This is the body of a sand-filled high-voltage fuse link. An arc burns in the sand inside it, and it must hold the pressure and heat without venting. Distances are from each end face of the tube.

- Length 193 mm, between the floors of two metal caps.
- Each cap has a 23.06 mm bore with a 1 mm inside corner radius, and reaches 13.5 mm along the tube. It is to be pressed on with 0.05 mm interference on diameter.
- A dish in the cap's floor, 14.7 mm across, dips 1.2 mm into the tube.
- An outer sleeve of 24.0 mm bore covers the first 24 mm. Leave a gap of about 0.2 mm at its mouth for sealant.
- A wire coil 2.4 mm across lies on the axis, with at least 5 mm of sand round it.
- Outside diameter below 25 mm; the outside must insulate in damp, dusty air.
- 20,000 a year.

Arc heat and 12 kV along the surface call for a ceramic. Porcelain is extruded as a tube, glazed and fired, and then the ends and fits are ground.

The bore is 15 mm and leaves 6.3 mm of sand round the coil. With plain mouths it clears the 14.7 mm dish by less than 0.3 mm on diameter, and it is not ground: fired porcelain varies by some 2%, here 0.3 mm, which can use up all of that and hold the cap off the end face. So each mouth of the bore has a 1.5 mm bevel at 45°, ground along with the ends. It opens the mouth to 18 mm, runs deeper than the dish and leaves a ring of end face about 1.4 mm wide for the cap's floor to rest on. With 24.5 mm outside, the wall is 4.75 mm; whether that holds the arc's pressure has to be tested.

Each end has two ground steps. The first 14 mm is 23.11 mm in diameter, 0.05 over the cap's bore, with a wall of 4.05 mm. From there to 26 mm it is 23.6 mm, which leaves 0.2 mm under the sleeve for sealant and ends 2 mm past the sleeve's mouth, so a needle can reach the gap.

A slim nose, 1.2 mm deep and 2.5 mm long, leads the cap on without chipping the edge and clears the cap's inside corner.

CAD program (FreeCAD, mm):

```python
"""Tube, along z, with the origin at the middle of its length. The ferrule is the outer sleeve.
Stock is what the grinder takes off ends, bevels, seats and lands."""

import FreeCAD as App
import Part
from FreeCAD import Vector

LINK_L = 195
LINK_D = 25
FERRULE_T = 0.5
TUBE_D, LAND_D, LAND_L = 24.5, 23.6, 26
BORE_D, NOSE_DROP, NOSE_L = 15, 1.2, 2.5
BORE_BEVEL = 1.5  # at 45 degrees
CAP_PRESS, FERRULE_PRESS = 0.05, 0.06  # the cap swells on the porcelain, so the ferrule meets their sum
CAP_L = 14
CAP_T = 0.5
CAP_D = LINK_D - 2 * FERRULE_T + FERRULE_PRESS
SEAT_D = CAP_D - 2 * CAP_T + CAP_PRESS


def tube_length(link):
    return link - 2 * (FERRULE_T + CAP_T)


def centred_cylinder(radius, height):
    return Part.makeCylinder(radius, height, Vector(0, 0, -height / 2))


link = LINK_L
stock = 0

length = tube_length(link)
seat_r = SEAT_D / 2 + stock
nose_l = NOSE_L + stock
nose_z = length / 2 + stock - nose_l

seat = centred_cylinder(seat_r, 2 * nose_z)  # for the inner cap
nose = Part.makeCone(seat_r, seat_r - NOSE_DROP - stock / 2, nose_l, Vector(0, 0, nose_z))  # leads the cap on and clears its corner
other_nose = nose.mirror(Vector(0, 0, 0), Vector(0, 0, 1))
land = centred_cylinder(LAND_D / 2 + stock, length - 2 * CAP_L)  # for the epoxy in the ferrule's mouth
body = centred_cylinder(TUBE_D / 2, length - 2 * LAND_L)
bore = centred_cylinder(BORE_D / 2, 2 * length)
mouth_r = BORE_D / 2 + BORE_BEVEL
bevel = Part.makeCone(0, mouth_r, mouth_r, Vector(0, 0, length / 2 + stock - mouth_r))  # clears the dish in the cap's floor
other_bevel = bevel.mirror(Vector(0, 0, 0), Vector(0, 0, 1))

tube = seat.multiFuse([nose, other_nose, land, body]).cut(bore).cut(bevel).cut(other_bevel).removeSplitter()

result = tube
Part.show(result)
```
